Design the vessel of a 3 L cell-culture flask that stands on a 200 mm stirrer plate; 3,000 a year. Heights are from the plate. The rim is at 296 mm, with a 120 mm thread of 5.08 mm pitch for the centre cap, which presses a soft liner on the rim at 112.5 mm diameter. From this cap hangs an impeller sweeping 105 mm, its blade 11.5 mm up, or 16.5 mm at the axis; it must lift out and stay 3 mm off the glass.

Two opposite GL45 necks (45 x 4 mm thread, 30 mm bore, 24 mm clear below the rim) lean 47° from upright. Their axes cross the flask's at 156 mm, and their rims lie 167.5 mm along. A snap ring of 38.4 mm bore grips each rim, with a 37.2 mm bead 3.1 to 3.9 mm below it. The vessel needs a volume scale, good mixing at 150 rpm, and must bear 121 °C steam and a 10° slope.

Steam, washing and a clear view of the culture call for borosilicate glass, blown in a mould, with the threaded arms fused on. The body is 186 mm across with a 5 mm wall, so it fits the plate and holds 3 L at 140 mm. The neck's 108.5 mm bore passes the 105 mm impeller.

A 43 mm heel radius keeps the wall even and leaves a standing ring 100 mm across, wide enough for the slope. The floor rises 7 mm under the axis to fill the dead spot, still 4.5 mm below the blade. Three baffles, pressed in 12 mm, break up swirl; their inner faces are 76 mm from the axis, well outside the sweep.

The centre lip is round so that it doesn't cut the liner. Each arm has a 7 mm fillet at its seal, and a groove under its lip for the snap ring. Marks every 500 mL are engraved 0.15 mm deep to hold fired enamel.

The model, in build123d:

```python
"""Flask."""

from build123d import *

BODY_R, HEEL_R, RIM_Z = 93, 43, 296
WALL, NECK_WALL = 5, 4
SHOULDER_Z, SHOULDER_R = 217, 35
NECK_R, NECK_Z, NECK_BLEND = 58.25, 262, 20
NECK_RING_Z, NECK_RING_H = 272.5, 0.5
NECK_THREAD = 120
NECK_THREAD_Z = (RIM_Z - 16.5, RIM_Z - 3.2)
CROWN_R, RIM_ROUND = NECK_R - NECK_WALL / 2, 1.9  # round, fire-polished lip
BUMP_H, BUMP_R = 7, 15  # the floor is pushed up under the paddle
DISH_R, DISH_H = 45, 0.8  # recess inside the ring that it stands on
BAFFLE_ANGLES, BAFFLE_Z = (90, 210, 330), (41, 173)
BAFFLE_DEPTH, BAFFLE_W, BAFFLE_END_R = 12, 9, 16
MARK_Z, MARK_STEP = 54, 21.5
MARK_W, MARK_DEPTH, MARK_ROUND = 1.5, 0.15, 0.4
MARK_ANGLE, MARK_SWEEPS = 241, (28, 16)  # degrees round the flask
MARKS = [(MARK_Z + i * MARK_STEP, MARK_SWEEPS[i % 2]) for i in range(6)]
ARM_ANGLE, ARM_Z, ARM_START, ARM_RIM = 47, 156, 95, 167.5
ARM_R, ARM_BORE_R, ARM_BLEND = 20.5, 16.5, 7
GL_THREAD = 45
GL_BORE = 30
GL_CLEAR = 24
GL_LEAD_IN = 0.6
GL_THREAD_Z = (ARM_RIM - 19, ARM_RIM - 6.5)
GL_BEAD_R, GL_COLLAR_R = 24, 22
LIP_R, LIP_H, LIP_LEDGE, LIP_RAMP, LIP_GROOVE = 19.3, 5.5, 2.2, 0.9, 0.6  # seat of the snap ring
BODY_OUTSIDE = [
    (0, BUMP_H), (4.3, BUMP_H, 4), (BUMP_R - 2.7, DISH_H, 11), (DISH_R - 1.5, DISH_H, 4), (DISH_R + 1.5, 0, 4), (BODY_R, 0, HEEL_R),
    (BODY_R, SHOULDER_Z, SHOULDER_R), (NECK_R, NECK_Z, NECK_BLEND), (NECK_R, NECK_RING_Z - 2, 3), (NECK_R + NECK_RING_H, NECK_RING_Z, 3), (NECK_R, NECK_RING_Z + 2, 3),
    (NECK_R, NECK_THREAD_Z[0] - 2, 1), *[(NECK_THREAD / 2, z) for z in NECK_THREAD_Z], (NECK_R, RIM_Z - 2.3, 0.6), (NECK_R, RIM_Z, RIM_ROUND), (CROWN_R - 1, RIM_Z),
]
BODY_INSIDE = [
    (0, BUMP_H + WALL), (6, BUMP_H + WALL, 9), (BUMP_R, WALL, 6), (BODY_R - WALL, WALL, HEEL_R - WALL),
    (BODY_R - WALL, SHOULDER_Z - 1.7, SHOULDER_R - WALL), (NECK_R - NECK_WALL, NECK_Z - 3, NECK_BLEND + WALL),
    (NECK_R - NECK_WALL, RIM_Z, RIM_ROUND), (CROWN_R, RIM_Z), (CROWN_R, RIM_Z + 1),
]
ARM_OUTSIDE = [
    (ARM_R, ARM_START), (ARM_R, ARM_RIM - 37, 2), (GL_COLLAR_R, ARM_RIM - 35, 2), (GL_COLLAR_R, ARM_RIM - 29, 1),
    (GL_BEAD_R, ARM_RIM - 27.5, 1.5), (GL_BEAD_R, ARM_RIM - GL_CLEAR - 1, 1.5), (ARM_R + 0.6, ARM_RIM - GL_CLEAR + 0.5, 1),
    (ARM_R + 0.6, GL_THREAD_Z[0] - 1.5), *[(GL_THREAD / 2, z) for z in GL_THREAD_Z], (ARM_R, ARM_RIM - LIP_H),
    (LIP_R - LIP_GROOVE, ARM_RIM - LIP_H, 1), (LIP_R - LIP_GROOVE, ARM_RIM - LIP_LEDGE - LIP_RAMP, 1), (LIP_R, ARM_RIM - LIP_LEDGE, 1), (LIP_R, ARM_RIM, 0.8),
    (GL_BORE / 2, ARM_RIM),
]
ARM_INSIDE = [
    (ARM_BORE_R, ARM_START - 5), (ARM_BORE_R, ARM_RIM - 12, 8), (GL_BORE / 2, ARM_RIM - 6, 8),
    (GL_BORE / 2, ARM_RIM - GL_LEAD_IN), (GL_BORE / 2 + 1, ARM_RIM - GL_LEAD_IN + 1),
]
ARMS = [Location((0, 0, ARM_Z), (0, side * ARM_ANGLE, 0)) for side in (-1, 1)]


def outline(points):
    """A sketch through the corners (u, v), or (u, v, radius) where one is rounded."""
    with BuildSketch() as sketch:
        Polygon(*[point[:2] for point in points], align=None)
        for u, v, *radius in points:
            if radius:
                fillet(sketch.vertices().sort_by_distance((u, v, 0))[0], radius[0])
    return sketch.sketch


def turned(points, solid=False):
    """The profile (r, z) revolved about Z; solid closes it to the axis."""
    ends = [(0, end[1]) for end in (points[-1], points[0]) if solid and end[0]]
    with BuildPart() as body:
        with BuildSketch(Plane.XZ):
            add(outline(points + ends))
        revolve(axis=Axis.Z)
    return body.part


def baffle(grow):
    """The tool that dents the wall on +X, grown by a thickness."""
    half = BAFFLE_W / 2 + grow
    with BuildPart() as tool:
        with BuildSketch(Plane.XZ):
            with Locations((BODY_R - BAFFLE_DEPTH - grow, sum(BAFFLE_Z) / 2)):
                RectangleRounded(60, BAFFLE_Z[1] - BAFFLE_Z[0] + 2 * grow, BAFFLE_END_R + grow, align=(Align.MIN, Align.CENTER))
        extrude(amount=half, both=True)
        fillet(tool.edges().filter_by(Axis.Y, reverse=True), half - 0.5)
    return tool.part


def blown(body, arm, grow, arm_blend, baffle_blend):
    """One skin of the flask, filled: the body with both arms blended on and three baffles pressed in."""
    with BuildPart() as skin:
        add(turned(body, solid=True), rotation=(0, 0, 45))
        with Locations(*ARMS):
            add(turned(arm, solid=True), rotation=(0, 0, 90))
        fillet(skin.edges(Select.NEW), arm_blend)
        for angle in BAFFLE_ANGLES:
            add(baffle(grow), rotation=(0, 0, angle), mode=Mode.SUBTRACT)
            fillet(skin.edges(Select.NEW), baffle_blend)
    return skin.part


with BuildPart() as flask:
    add(blown(BODY_OUTSIDE, ARM_OUTSIDE, 0, ARM_BLEND, WALL + 2.5))
    add(blown(BODY_INSIDE, ARM_INSIDE, WALL, ARM_BLEND + 4, 2.5), mode=Mode.SUBTRACT)
    for z, sweep_angle in MARKS:
        with BuildSketch(Plane.XZ.rotated((0, 0, MARK_ANGLE))):
            with Locations((BODY_R - MARK_DEPTH, z)):
                RectangleRounded(1, MARK_W, MARK_ROUND, align=(Align.MIN, Align.CENTER))
        revolve(axis=Axis.Z, revolution_arc=sweep_angle, mode=Mode.SUBTRACT)
    with BuildSketch(Plane.XY.rotated((0, 0, MARK_ANGLE)).offset(MARK_Z - MARK_W / 2)):
        with Locations((BODY_R - MARK_DEPTH, 0)):
            RectangleRounded(1, MARK_W, MARK_ROUND, align=(Align.MIN, Align.CENTER))
    extrude(amount=MARKS[-1][0] - MARK_Z + MARK_W, mode=Mode.SUBTRACT)

result = flask.part
```
